Fingers and dust must be kept away from two ball blocks beside a lifting cylinder, where a bar 40 wide, with a rail 20 wide on its inner face, runs up and down through 800 mm. From the cylinder's lower face and its axis, the blocks lie at heights 9 to 222 and the bar's outer face is 101.5 out; a mount 100 wide has M4 threads in both edges, 51.5 out, at heights 165 and 196, and the foot plate under the face, as wide and 10 thick, has them at height -5. A yoke rises to 63 below the face, the cover must come off for greasing, and 60 a year are built.

The bar passes right through the covered space, but a plain channel, open at both ends, wouldn't keep fingers out: beside the bar its ends would have gaps 30 mm wide, with one block only 5 mm inside the upper rim and the other 24 mm inside the lower, and dust would fall in from above. So the cover is split down the middle of its back into two halves, each put on from its own side with its three screws, and each half has a flange at both ends that leaves 3 mm round the bar, its rail and the mount. Between the rail and the mount the flange is a tongue 3.45 wide; without it the gap there would be 9.45. A slit of 1 mm between the halves takes up the tolerance of the bends. The coiled air tubes that hang 9.5 mm from one half are soft, and are held aside while it goes on or comes off. The lower flanges lie 3 mm under the foot plate, so the cover ends 14.5 below the cylinder's face. Dust would still fall through a gap of 3 mm, so the upper flanges also carry felt 3 mm thick, glued on top after painting. It is cut to touch the bar and the rail, to meet over the slit and to lie over the mount's upper edge. DC01 sheet of 1.5 mm is laser cut, bent three times for each half, and painted. The halves are mirror images, so one blank serves for both, bent to opposite hands, and the program draws only the right one. It carries no load, so thin sheet will do.

Inside it is 100 wide, so its legs lie flat on the mount's edges. They are 75 deep, which covers those edges and leaves 17 mm between the back and the moving bar.

It is 241.5 long, from 14.5 below the cylinder's face to 227 above. That takes in both blocks and stays 48.5 mm clear of the yoke at its highest. Three 4.5 mm holes in each leg meet the M4 threads, and six screws free the whole cover. The thin sheet hardly stretches a screw, so these need a locking patch.

CAD program (build123d, mm):

```python
"""Right half of the guide cover, lying on its back; the left half is its mirror image about x = 0.

y runs up from its lower end, 14.5 below the cylinder's lower face; z runs toward the cylinder from the back's outer face, 120 from the axis.
"""

from build123d import *

UP = (0, 0, 1)
RIGHT = (1, 0, 0)
SIDES = (-1, 1)
CLEARANCE = {4: 4.5, 5: 5.5, 6: 6.6, 8: 9, 10: 11, 12: 13.5}
CAP_W = 93
CYLINDER_Z = 947
MOUNT_T = 10
MOUNT_W = 100
MOUNT_X = CAP_W / 2 + MOUNT_T / 2
GUIDE_W = 20
GUIDE_H = 20.55
GUIDE_BUILD = 30
GUIDE_X = CAP_W / 2 + MOUNT_T + GUIDE_BUILD  # where the rail lies on the bar
BAR_W = 40
BAR_T = 15
FOOT_T = 10
COVER_FROM = 45
COVER_TO = 120
COVER_Z = 932.5
COVER_H = 241.5
COVER_GAP = 3  # from the end flanges to the bar, its rail, the mount and the foot plate
COVER_SLIT = 1  # between the halves
SHEET_T = 1.5
COVER_SCREWS = (165, 196)
COVER_HEIGHTS = [CYLINDER_Z + z for z in (-FOOT_T / 2, *COVER_SCREWS)]


def at(point, way=UP, x_dir=None):
    """A place whose z points along way."""
    return Plane(point, x_dir=x_dir, z_dir=way).location


def angle_section(plane, t, r, along, up):
    """Sheet bent square: the outer corner lies at the origin, one leg runs along -x and one up."""
    with BuildSketch(plane) as section:
        with BuildLine():
            Polyline((0, r + t), (0, up), (-t, up), (-t, r + t))
            RadiusArc((-t, r + t), (-r - t, t), r)
            Polyline((-r - t, t), (-along, t), (-along, 0), (-r - t, 0))
            RadiusArc((-r - t, 0), (0, r + t), -r - t)
        make_face()
    return section.sketch


def peg(point, way, d, length, mode=Mode.ADD):
    """A round boss, or a plain bore, that starts at point."""
    with Locations(at(point, way)):
        Cylinder(d / 2, length, align=(Align.CENTER, Align.CENTER, Align.MIN), mode=mode)


def block(x, y, z, mode=Mode.ADD):
    """A box between the limits x, y and z."""
    with Locations((sum(x) / 2, sum(y) / 2, sum(z) / 2)):
        Box(abs(x[1] - x[0]), abs(y[1] - y[0]), abs(z[1] - z[0]), mode=mode)


def about(size, middle=0):
    return (middle - size / 2, middle + size / 2)


def channel(t, w, y, up, skirts=None):
    """Sheet with two sides bent up, w over them; skirts: where these begin and end."""
    start, end = skirts or y
    with BuildPart() as part:
        block(about(w - 4 * t), y, (0, t))
        for s in SIDES:
            side = Plane((s * w / 2, (start + end) / 2, 0), x_dir=(s, 0, 0), z_dir=(0, -s, 0))
            extrude(angle_section(side, t, t, 3 * t, up), (end - start) / 2, both=True)
    return part.part


w = MOUNT_W + 2 * SHEET_T
deep, bend = COVER_TO - COVER_FROM, 2 * SHEET_T
flange = COVER_TO - CAP_W / 2 - MOUNT_T - COVER_GAP
bar_z, rail_z = COVER_TO - GUIDE_X - BAR_T, COVER_TO - GUIDE_X
with BuildPart() as part:
    add(channel(SHEET_T, w, (bend, COVER_H - bend), deep))
    for s in SIDES:
        # The legs run on past the relieved corners
        block((s * MOUNT_W / 2, s * w / 2), (0, COVER_H), (3 * SHEET_T, deep))
        # End flanges, bent up from the back; felt is glued on the upper ones
        end = Plane((0, (1 + s) * COVER_H / 2, 0), x_dir=(0, s, 0), z_dir=(s, 0, 0))
        extrude(angle_section(end, SHEET_T, SHEET_T, 3 * SHEET_T, flange), w / 2 - bend, both=True)
    # The way for the bar and its rail through both ends
    block(about(BAR_W + 2 * COVER_GAP), (0, COVER_H), (bar_z - COVER_GAP, rail_z + COVER_GAP), Mode.SUBTRACT)
    block(about(GUIDE_W + 2 * COVER_GAP), (0, COVER_H), (rail_z, rail_z + GUIDE_H + COVER_GAP), Mode.SUBTRACT)
    for z in COVER_HEIGHTS:
        peg((-w, z - COVER_Z, COVER_TO - MOUNT_X), RIGHT, CLEARANCE[4], 2 * w, Mode.SUBTRACT)
    # Leaves the right half, which ends half a slit from the middle
    block((-w, COVER_SLIT / 2), (-1, COVER_H + 1), (-1, deep + 1), Mode.SUBTRACT)

result = part.part
```
